At the tube end of a tailgate gas strut, this part joins the strut to a 10 mm ball stud (DIN 71803) that stands square to it. With the ball's centre as datum, the strut's 11.5 mm collar seats at 15.5 mm, with an M6 × 1 stud 6.5 mm long pointing at the ball. A spring clip, 6 mm wide and 0.5 mm thick, holds the ball: it arches over the part at 8.3 mm inside radius, runs down 14.4 mm apart, then leans in at 45 degrees to touch the ball, and its legs must spread as the ball is pushed in. A screwdriver must be able to lift the clip. The strut pushes with 700 N and pulls with 390 N, from -30 to +80 °C in road salt; 200,000 a year, all within a 25 mm circle.

Salt and volume point to an injection moulding; PA6-GF30 carries the load without rusting.

The ball sits in a 10.1 mm pocket with a hemispherical end and a tapered mouth. The thread is tapped straight into the nylon, which saves an insert. Its hole is blind, 9 mm deep, and leaves 1.45 mm of closed seat behind the ball. About 4.8 mm of full thread engages. That is short, but push goes through the collar, and 390 N of pull shears only some 45 mm²: 8.7 MPa.

For the clip there is a groove 6.4 mm wide over the crown, flats at its sides, and slots at 45 degrees. A pulled ball presses the legs squarely onto the slots' faces. The slots are 1 mm wide, so the 0.5 mm legs can tilt as they open. They run out at the tip, which lets side cores form them. A 5.5 mm channel under the crown takes the screwdriver.

Two pockets with a 1.7 mm rib between them (2 mm less the draft) thin the shank under the thread's boss.

CAD program (CadQuery, mm):

```python
"""Straight socket."""

from math import cos, radians, sin, tan
import cadquery as cq

THREAD = 6
PITCH = 1
BALL, BALL_PLAY, MOUTH = 10, 0.1, 1.2  # pocket for the 10 mm ball stud of DIN 71803
HEAD_R, HEAD_DEPTH, TIP, TIP_R, EDGE_R = 9, 7, 8.5, 6, 2.5
DRAFT, CORE_DRAFT = 3, 0.6
REACH = 15.5
FOOT_EDGE, SEAM = 2.2, 0.15  # the foot's rounded edge; the parting seam along each side
STRAIGHT = (REACH, 8, 7.5)  # the shank's foot: distance from the ball, radius, depth
PRY_W, PRY_END, PRY_FLOOR = 5.5, 6.5, 7  # screwdriver channel under the clip
DIMPLE_D, DIMPLE_DEPTH = 2, 0.3
GROOVE_W, GROOVE_R, FLAT = 6.4, 8, 7.2  # the clip's seat
SHOULDER = (GROOVE_W / 2, HEAD_R, HEAD_DEPTH)
SLOT_ANGLE, SLOT_END = 45, 3  # nearly square to the push of a pulled ball, so that friction locks the legs
SLOT_W = 1  # lets the legs tilt 10 degrees as they open for the ball
CORING_W, CORING_L, CORING_R, CORING_AT, CORING_TOP = 5.2, 4.4, 0.5, 9.7, -3.5  # thins the shank
KEEL, BOSS_D = 2, 2 * THREAD  # rib and thread boss in the coring
HOLE_D, HOLE_L = THREAD - PITCH, 9  # blind, so that the ball bears on a closed seat
TAP_L = HOLE_L - 1.5 * PITCH  # M6 in the nylon itself
CLIP_BEND = 2.4


def on_slope(x, distance):
    """The point at x on a line that lies at the slots' angle, this far from the ball's centre."""
    return x, (x * cos(radians(SLOT_ANGLE)) - distance) / sin(radians(SLOT_ANGLE))


def plane_at(distance):
    """Its normal points from the ball to the socket's foot."""
    return cq.Workplane("XZ", origin=(0, -distance, 0))


def widening(outline, travel, draft):
    """A prism that grows by the draft angle along its travel."""
    travel = cq.Vector(*travel)
    end = outline.offset2D(travel.Length * tan(radians(draft)), "intersection")[0]
    return cq.Workplane(obj=cq.Solid.makeLoft([outline, end.moved(cq.Location(travel))]))


def head_plan(z, inset):
    """The head's outline at this height, drawn in at the sides and the tip."""
    w, tip, r = HEAD_R - inset, TIP - inset, TIP_R - inset
    return (
        cq.Workplane("XY", origin=(0, 0, z))
        .moveTo(-w, -GROOVE_W / 2)
        .lineTo(w, -GROOVE_W / 2)
        .lineTo(w, tip - r)
        .tangentArcPoint((-r, r))
        .lineTo(r - w, tip)
        .tangentArcPoint((-r, -r))
        .close()
        .val()
    )


def shank_section(distance, radius, depth):
    """A half circle over a drafted, round-cornered trapezoid."""
    low = radius - depth * tan(radians(DRAFT))
    t = EDGE_R * tan(radians(90 - DRAFT) / 2)  # from corner to tangent point
    side_x, side_y = low + t * sin(radians(DRAFT)), t * cos(radians(DRAFT)) - depth
    return (
        plane_at(distance)
        .moveTo(radius, 0)
        .threePointArc((0, radius), (-radius, 0))
        .lineTo(-side_x, side_y)
        .tangentArcPoint((t - low, -depth), relative=False)
        .lineTo(low - t, -depth)
        .tangentArcPoint((side_x, side_y), relative=False)
        .close()
        .val()
    )


def socket_body():
    """D section: a round back and a flat mouth side."""
    inset = HEAD_DEPTH * tan(radians(DRAFT))
    head = cq.Workplane(
        obj=cq.Solid.makeLoft([head_plan(0, 0), head_plan(-HEAD_DEPTH, inset)], True)
    )
    head = head.faces("<Z").edges("not <Y").fillet(EDGE_R)
    crown = (
        cq.Workplane("XY")
        .moveTo(0, -GROOVE_W / 2)
        .lineTo(-HEAD_R, -GROOVE_W / 2)
        .lineTo(-HEAD_R, TIP - TIP_R)
        .tangentArcPoint((TIP_R, TIP_R))
        .lineTo(0, TIP)
        .close()
        .revolve(180, (0, 0, 0), (0, 1, 0))
    )
    shank = cq.Workplane(
        obj=cq.Solid.makeLoft([shank_section(*STRAIGHT), shank_section(*SHOULDER)], True)
    )
    return head.union(crown).union(shank).faces("<Y").edges().fillet(FOOT_EDGE)


def socket_seams():
    """The mould's parting stands as a fine line along each side of the shank."""
    foot_r = STRAIGHT[1]
    start_r = foot_r + (HEAD_R - foot_r) * FOOT_EDGE / (REACH - GROOVE_W / 2)
    ends = [
        plane_at(distance).center(radius, 0).polygon(4, 2 * SEAM).val()
        for distance, radius in ((REACH - FOOT_EDGE, start_r), (GROOVE_W / 2, HEAD_R))
    ]
    return cq.Workplane(obj=cq.Solid.makeLoft(ends, True)).mirror("YZ", union=True)


def clip_slots():
    """The flats and sloping slots for the clip's legs; they run out at the tip."""
    a = radians(SLOT_ANGLE)
    end, ledge, outside = on_slope(SLOT_END, BALL / 2), on_slope(FLAT, BALL / 2 + SLOT_W), HEAD_R + 1
    bend = CLIP_BEND * tan(a / 2)  # from corner to tangent point
    outline = (
        plane_at(GROOVE_W / 2)
        .moveTo(*end)
        .lineTo(end[0] + SLOT_W * cos(a), end[1] - SLOT_W * sin(a))
        .lineTo(*ledge)
        .lineTo(outside, ledge[1])
        .lineTo(outside, HEAD_R)
        .lineTo(FLAT, HEAD_R)
        .lineTo(FLAT, on_slope(FLAT, BALL / 2)[1] + bend)
        .tangentArcPoint(on_slope(FLAT - bend * sin(a), BALL / 2), relative=False)
        .close()
        .val()
    )
    return widening(outline, (0, TIP + GROOVE_W, 0), CORE_DRAFT).mirror("YZ", union=True)


def clip_groove():
    """The clip's groove over the crown."""
    outside = HEAD_R + 1
    return (
        cq.Workplane("XZ")
        .moveTo(-GROOVE_R, 0)
        .threePointArc((0, GROOVE_R), (GROOVE_R, 0))
        .lineTo(outside, 0)
        .lineTo(outside, outside)
        .lineTo(-outside, outside)
        .lineTo(-outside, 0)
        .close()
        .extrude(GROOVE_W / 2, both=True)
    )


def socket_pocket():
    """A hemisphere for the ball, a throat and a tapered mouth."""
    r = (BALL + BALL_PLAY) / 2
    throat = r + (HEAD_DEPTH - MOUTH) * tan(radians(CORE_DRAFT))
    return (
        cq.Workplane("XZ")
        .moveTo(r, 0)
        .threePointArc((r * cos(radians(45)), r * sin(radians(45))), (0, r))
        .lineTo(0, -HEAD_DEPTH - MOUTH)
        .lineTo(throat + MOUTH, -HEAD_DEPTH - MOUTH)
        .lineTo(throat, MOUTH - HEAD_DEPTH)
        .close()
        .revolve(360, (0, 0, 0), (0, 1, 0))
    )


def socket_coring():
    """Two pockets under the thread's boss, with a rib between them."""
    outline = (
        cq.Workplane("XY", origin=((CORING_W + KEEL) / 2, -CORING_AT, HEAD_R))
        .rect(CORING_W, CORING_L)
        .val()
    )
    outline = outline.fillet2D(CORING_R, outline.Vertices())
    above = cq.Workplane("XY", origin=(0, 0, CORING_TOP)).box(
        4 * HEAD_R, 4 * HEAD_R, 2 * HEAD_R, centered=(True, True, False)
    )
    boss = plane_at(REACH).circle(BOSS_D / 2).extrude(-REACH)
    return (
        widening(outline, (0, 0, -2 * HEAD_R), CORE_DRAFT)
        .mirror("YZ", union=True)
        .cut(above)
        .cut(boss)
    )


def pry_channel():
    """Lets a screwdriver under the clip."""
    outline = (
        cq.Workplane("XY", origin=(0, TIP, PRY_FLOOR))
        .slot2D(2 * (TIP + PRY_END), PRY_W, 90)
        .val()
    )
    dimple = (
        cq.Workplane("XY", origin=(0, PRY_W / 2 - PRY_END, PRY_FLOOR - DIMPLE_DEPTH))
        .circle(DIMPLE_D / 2)
        .extrude(DIMPLE_D)
    )
    return widening(outline, (0, 0, HEAD_R), DRAFT).union(dimple)


result = (
    socket_body()
    .union(socket_seams())
    .cut(clip_slots())
    .cut(clip_groove())
    .cut(pry_channel())
    .cut(socket_pocket())
    .cut(socket_coring())
    .faces("<Y")
    .workplane(origin=(0, 0, 0))
    .cboreHole(HOLE_D, THREAD, TAP_L, HOLE_L)
)
```
